On top of a robot's fixed column, one piece has to hold down a bearing's preload spring and also limit how far the turret can turn.

Datum: turning axis, column's top face at z 0, mm.

- Spring: a ring 45.3 to 48.5 across, level with the column's top when compressed, pushing up with 150 N.
- Gearhead under the column's lid: M3 threads on a 28 circle at 45° to x, screwed from above; an 8 mm shaft passes through the middle.
- Stop pin: 3 across, hangs from the turret at radius 26.5 and reaches down past z 0. At mid-travel it stands on −x. It must be stopped at 93° either way, against 4 N m.
- Room: the turret's bore, 58 across, and the turret's deck at z 4, both turning.
- 20 a year.

Both jobs fit in one flat piece of 3.04 mm 6061, laser cut, with four countersinks added in a jig.

A 48.5 mm disc covers the spring to its outer edge. Its rim passes 0.75 mm inside the stop pin. On the +x side a sector grows out to radius 28.3, just past the pin's far side and 0.7 mm short of the turning bore. The sector spans 167.5°. That is what remains of the circle after 93° of travel each way and the pin's own width, so its two straight ends are the stops.

At 4 N m the pin hits with 4 / 0.0265 = 150 N. The four gearhead screws take the torque and the push together, at most about 110 N on one of them. Their heads are sunk flush, because the deck turns only 0.96 mm above. The centre hole is 9 mm, 0.5 mm clear of the shaft.

The part in build123d (millimetres):

```python
"""Retainer. Presses on the wave spring. The two ends of its wide sector stop the deck's pin, with 150 N at the drive's peak."""

import math
from build123d import *

SLEW_STOP = 93  # hard stop, just past the base's working range
PLATE = 3.04
CLEAR = {2.5: 2.9, 3: 3.4, 4: 4.5}
SINK = 2.24  # ISO 10642 head, times d
DOWEL_D = 3
GEARHEAD_PCD = 28
INNER_SHOULDER = 48.5
RETAINER_THICK, SHAFT_HOLE, STOP_RADIUS, STOP_SECTOR = PLATE, 9, 26.5, 28.3


def polar(radius, angle):
    return radius * math.cos(math.radians(angle)), radius * math.sin(math.radians(angle))


def square_on(pcd):
    return [polar(pcd / 2, 45 + 90 * k) for k in range(4)]


def sunk_hole(d):
    CounterSinkHole(CLEAR[d] / 2, SINK * d / 2, counter_sink_angle=90)


half = 180 - SLEW_STOP - math.degrees(math.asin(DOWEL_D / 2 / STOP_RADIUS))
with BuildPart() as retainer:
    with BuildSketch():
        with BuildLine():
            Polyline(polar(STOP_SECTOR, half), (0, 0), polar(STOP_SECTOR, -half))
            CenterArc((0, 0), STOP_SECTOR, -half, 2 * half)
        make_face()
        Circle(INNER_SHOULDER / 2)
    extrude(amount=RETAINER_THICK)
    Hole(SHAFT_HOLE / 2)
    with Locations(*[(x, y, RETAINER_THICK) for x, y in square_on(GEARHEAD_PCD)]):
        sunk_hole(3)

result = retainer.part
```
